- Takes the pumped liquid of a recirculating chiller up through the floor of its bath, from a hose below to a hose inside.
- Datum: top face of the floor, which is 1 mm stainless sheet with a 12.2 mm hole. The joint must be watertight for good.
- Under the floor lie 20 mm of foam and a steel shelf. The shelf's underside is 22.2 mm down, and its hole is 20 mm wide.
- Both hoses are silicone, 10 mm bore and 16 mm outside, held by clips with a 9 mm band. The lower one has to be fitted from under the shelf.
- The next fitting's tip stands 47.7 mm below the datum, on the same axis.
- Flow is 5 L/min through at least 7 mm of bore; pressure reaches 1.0 bar.
- Water or ethanol mix, -20 to +20 °C.
- 2,000 a year.

Two hose barbs, a stem and a flange on one axis make a lathe part. Stainless 304 bears the coolant and welds to the floor.

The 16 mm flange rests on the floor, laps the hole by 1.9 mm all round and gives the weld its edge. A 12 mm stem passes through floor, foam and shelf. The lower barb begins 23 mm down, just under the shelf, so hose and clip can be reached. Its tip is 45 mm down, 2.7 mm short of the next fitting.

Each barb is 22 mm long, enough for 20 mm of hose and the clip. Its single bead is 12 mm across and stretches the hose by 2 mm. The pressure tries to push the hose off with 0.10 MPa × 113 mm² = 11 N, which bead and clip resist together.

The bore is 8 mm straight through: 83 cm³/s over 0.50 cm² is 1.7 m/s. It leaves 1.25 mm of wall behind the bead, where the clip squeezes.

CAD program (FreeCAD, mm):

```python
"""Delivery spigot."""

import FreeCAD as App
import Part
from FreeCAD import Vector

BARB_L = 22
BORE = 8
STEM_D = 12
SPIGOT_L = 45


def turned(*profile):
    """A round body from its (radius, z) profile."""
    points = [Vector(r, 0, z) for r, z in profile]
    face = Part.Face(Part.makePolygon(points + points[:1]))
    return face.revolve(Vector(0, 0, 0), Vector(0, 0, 1), 360)


def barb(tip, way):
    """Profile of a single-bead barb for hose of bore 10, from its tip; way is the sense of z toward its root."""
    return [(r, tip + way * s) for r, s in ((5, 0), (6, 4), (6, 5), (5.25, 7), (5.25, BARB_L))]


DELIVERY_SPIGOT = [*barb(-SPIGOT_L, 1), (STEM_D / 2, BARB_L - SPIGOT_L), (STEM_D / 2, 0), (8, 0), (8, 2), *barb(2 + BARB_L, -1)[::-1]]
outside = DELIVERY_SPIGOT
bore = BORE

result = turned((bore / 2, outside[0][1]), *outside, (bore / 2, outside[-1][1]))
Part.show(result)
```
